Cover for a parking brake on the outside of a wheel fork. The room under it must contain an explosion, so design for 1 MPa inside. IP65, dust and knocks. Fitters take it off to renew the friction plate, and they should not need to pry.

Measure outward from the fork plate's outer face.
- The plate has a recess 231 mm across and 8 deep, with a 170 mm bore through its floor. Four M6 threads, 12 deep, lie in that floor on a 204 mm circle. Eight M12 screws sit on the same circle, 45° apart, in 20 mm counterbores; each M6 thread is midway between two of them. The bore's mouth has a 0.8 mm lead-in.
- The brake is 148 mm across and reaches out to 37 mm; its screw heads reach 43.
- A 4 mm lead runs along the brake's side and leaves through a 14.5 mm hole in the bore's wall, centred 22.5 mm below the outer face. Don't block it.

The flange should lie flush with the plate. We make 200 a year.

Pressure and the lead decide the shape. Inside, the cover is 157 mm across, which leaves 4.5 mm beside the brake for the 4 mm lead. It is 55 mm deep from the plate's face, 12 beyond the screw heads.

The flat end is 8 mm thick. At 1 MPa it sees about 119 MPa if its rim is free to tilt. The 3.5 mm side wall sees 22 MPa around, and more at the corner, where the end bends it; that is to be tested. S355, turned from a sawn blank, has reserve for this and takes knocks.

The 230 × 8 flange fills the recess. A spigot, 169.85 mm across and 9 long, centres the cover and carries an O-ring. It covers 1.75 mm of the lead's 14.5 mm hole, which leaves ample room for the lead.

The joint must also hold back a flame. IEC 60079-1 asks for 9 mm of close faces before the first screw hole in a joint this wide. From the O-ring outward the spigot gives 3.4 mm and the flange 6.2, up to the M12 counterbores: 9.6 mm. That sets the groove's place and the spigot's length: a groove 2 mm nearer the flange would fit a spigot of 8 mm, but would leave 7.6 mm, 1.4 short.

The cover's screws are 20 mm long. The O-ring is clear of the bore once the cover has moved 6 mm; 20 mm screws push it about 8, and 16 mm ones only about 4. They reach 12 mm into the plate, so the fork plate's designer is asked to make its four M6 threads 15 mm deep, not 12. In the shallower threads a screw could bottom before it clamps the joint.

Four countersunk M6 screws keep the face flush. At 1 MPa each takes 5.7 kN. Two threaded holes in the flange let two of the same screws push the cover off its O-ring.

The part in build123d (millimetres):

```python
"""Brake cover. The fork plate's outer face is at z = -180, and outward is -z."""

import math
from collections import namedtuple
from build123d import *

Turned = namedtuple("Turned", "outside inside grooves edge", defaults=((), (), 0.5))  # (diameter, z) points; grooves (root diameter, z, width); lead-in chamfer
Holes = namedtuple("Holes", "kind size at way depth through sunk pitch", defaults=(0,))
UP = (0, 0, 1)
PITCH = {3: 0.5, 4: 0.7, 5: 0.8, 6: 1, 8: 1.25, 10: 1.5, 12: 1.75, 16: 2}  # ISO 261 coarse
CLEAR = {3: 3.4, 4: 4.5, 5: 5.5, 6: 6.6, 8: 9, 10: 11, 12: 13.5, 16: 17.5}  # ISO 273 medium
COUNTERBORE = {3: 6.5, 4: 8, 5: 10, 6: 11, 8: 15, 10: 18, 12: 20, 16: 26}
COUNTERSINK = 2.24  # ISO 10642 head, times the size
EDGE_BREAK = 0.5
REGISTER = 0.15  # play of large spigots in milled bores
GROOVE = {2: (1.55, 2.65), 3: (2.35, 3.8)}  # O-ring groove by cord: depth, width


def steps(start, *rows):
    """The points of a stepped round from z = start, given as (diameter, z where it ends)."""
    starts = [start, *(z for _, z in rows)]
    return [point for (d, z), z0 in zip(rows, starts) for point in ((d, z0), (d, z))]


def polar(r, angle, *z):
    return (r * math.cos(math.radians(angle)), r * math.sin(math.radians(angle)), *z)


def circle_of(r, count, z, start=0):
    return [polar(r, start + 360 * k / count, z) for k in range(count)]


def tapped(size, at, way, depth, through=False, sunk=0, pitch=None):
    return Holes("tap", size, at, way, depth, through, sunk, pitch or PITCH[size])


def countersunk(size, at, way, depth):
    return Holes("sink", size, at, way, depth, True, 0)


def o_groove(d, z, cord):
    """The groove of an O-ring round a spigot for the bore d, centred on z."""
    depth, width = GROOVE[cord]
    return (d - 2 * depth, z - width / 2, width)


FORK_IN = 135
FORK_T = 45
FORK_OUT = FORK_IN + FORK_T
IDLE_SCREW_R = 102
IDLE_SCREWS = 8
IDLE_SPIGOT_D = 170
BRAKE_COVER_D, BRAKE_COVER_END, BRAKE_CONE_D, BRAKE_CONE_Z, BRAKE_STEP_D = 164, -243, 180, -205, 167
BRAKE_FLANGE_D, BRAKE_FLANGE_T, BRAKE_SPIGOT_L, BRAKE_COVER_WALL, BRAKE_COVER_SCREWS = 230, 8, 9, 3.5, 4


def contours(part):
    """The outside and the inside of a turned piece from low z to high, with a lead-in on every outer corner."""
    inside = part.inside or [(0, part.outside[0][1]), (0, part.outside[-1][1])]
    loop = [Vector(d / 2, z) for d, z in (*part.outside, *inside[::-1])]
    sides = ([], [])
    for k, point in enumerate(loop):
        before, after = loop[k - 1] - point, loop[(k + 1) % len(loop)] - point
        size = min(part.edge, 0.45 * before.length, 0.45 * after.length)
        square = before.normalized().cross(after.normalized()).Z < -0.999 and point.X > 0 and size > 0.1
        cut = [point + before.normalized() * size, point + after.normalized() * size] if square else [point]
        sides[k >= len(part.outside)].extend((2 * p.X, p.Y) for p in cut)
    return sides[0], sides[1][::-1]


def section(part):
    """Half the section of a turned piece, to revolve about z."""
    outside, inside = contours(part)
    with BuildSketch(Plane.XZ) as half:
        Polygon(*[(d / 2, z) for d, z in outside + inside[::-1]], align=None)
        for root, z, width in part.grooves:
            with Locations((root / 2, z)):
                Rectangle(10, width, align=(Align.MIN, Align.MIN), mode=Mode.SUBTRACT)
    return half.sketch


def core_d(size, pitch):
    """The tap drill."""
    return round(size - pitch + 0.01, 1)


def ream_drill(size):
    return round(size - 0.2, 1)


def sink(d, depth):
    Cylinder(d / 2, depth, align=(Align.CENTER, Align.CENTER, Align.MAX), mode=Mode.SUBTRACT)


def mouths(holes, down=0):
    """Where each hole starts, with z pointing out of it."""
    way = Vector(holes.way)
    return [Plane(Vector(p) + way * down, z_dir=-way).location for p in holes.at]


def drill(*patterns):
    """Cuts hole patterns into the part that is being built."""
    for holes in patterns:
        with Locations(*mouths(holes)):
            sink(CLEAR[holes.size] if holes.kind in ("clear", "sink") else holes.size, holes.depth)
            if holes.kind == "tap" and not holes.through:
                sink(core_d(holes.size, holes.pitch), holes.depth + 3 * holes.pitch)
            if holes.kind == "ream" and not holes.through:
                sink(ream_drill(holes.size), holes.depth + 1)
            if holes.sunk:
                sink(COUNTERBORE[holes.size] if holes.kind == "clear" else CLEAR[holes.size], holes.sunk)
            if holes.kind == "sink":
                top = COUNTERSINK * holes.size / 2
                Cone(1, top, top - 1, align=(Align.CENTER, Align.CENTER, Align.MAX), mode=Mode.SUBTRACT)


BRAKE_SEAT = -FORK_OUT + BRAKE_FLANGE_T
BRAKE_MOUTH = BRAKE_SEAT + BRAKE_SPIGOT_L
BRAKE_COVER = Turned([*steps(BRAKE_COVER_END, (BRAKE_COVER_D, BRAKE_CONE_Z)), (BRAKE_STEP_D - 2 * EDGE_BREAK, BRAKE_CONE_Z), (BRAKE_STEP_D, BRAKE_CONE_Z + EDGE_BREAK),
                      (BRAKE_CONE_D, -FORK_OUT), *steps(-FORK_OUT, (BRAKE_FLANGE_D, BRAKE_SEAT), (IDLE_SPIGOT_D - REGISTER, BRAKE_MOUTH))],
                     steps(BRAKE_COVER_END, (0, BRAKE_COVER_END + 8), (BRAKE_COVER_D - 2 * BRAKE_COVER_WALL, BRAKE_MOUTH)),
                     [o_groove(IDLE_SPIGOT_D, BRAKE_SEAT + 5.5, 2)], edge=1)  # leaves 9.6 of IEC 60079-1 flame path between the O-ring and the plate's M12 counterbores
JACKING_THREADS = tapped(6, circle_of(IDLE_SCREW_R, 2, -FORK_OUT, 180 / IDLE_SCREWS), UP, BRAKE_FLANGE_T, through=True)  # two of its screws, M6 x 20, push the cover off its O-ring
BRAKE_COVER_HOLES = countersunk(6, circle_of(IDLE_SCREW_R, BRAKE_COVER_SCREWS, -FORK_OUT, -180 / IDLE_SCREWS), UP, BRAKE_FLANGE_T)

with BuildPart() as cover:
    revolve(section(BRAKE_COVER), Axis.Z)
    drill(BRAKE_COVER_HOLES, JACKING_THREADS)

result = cover.part
```
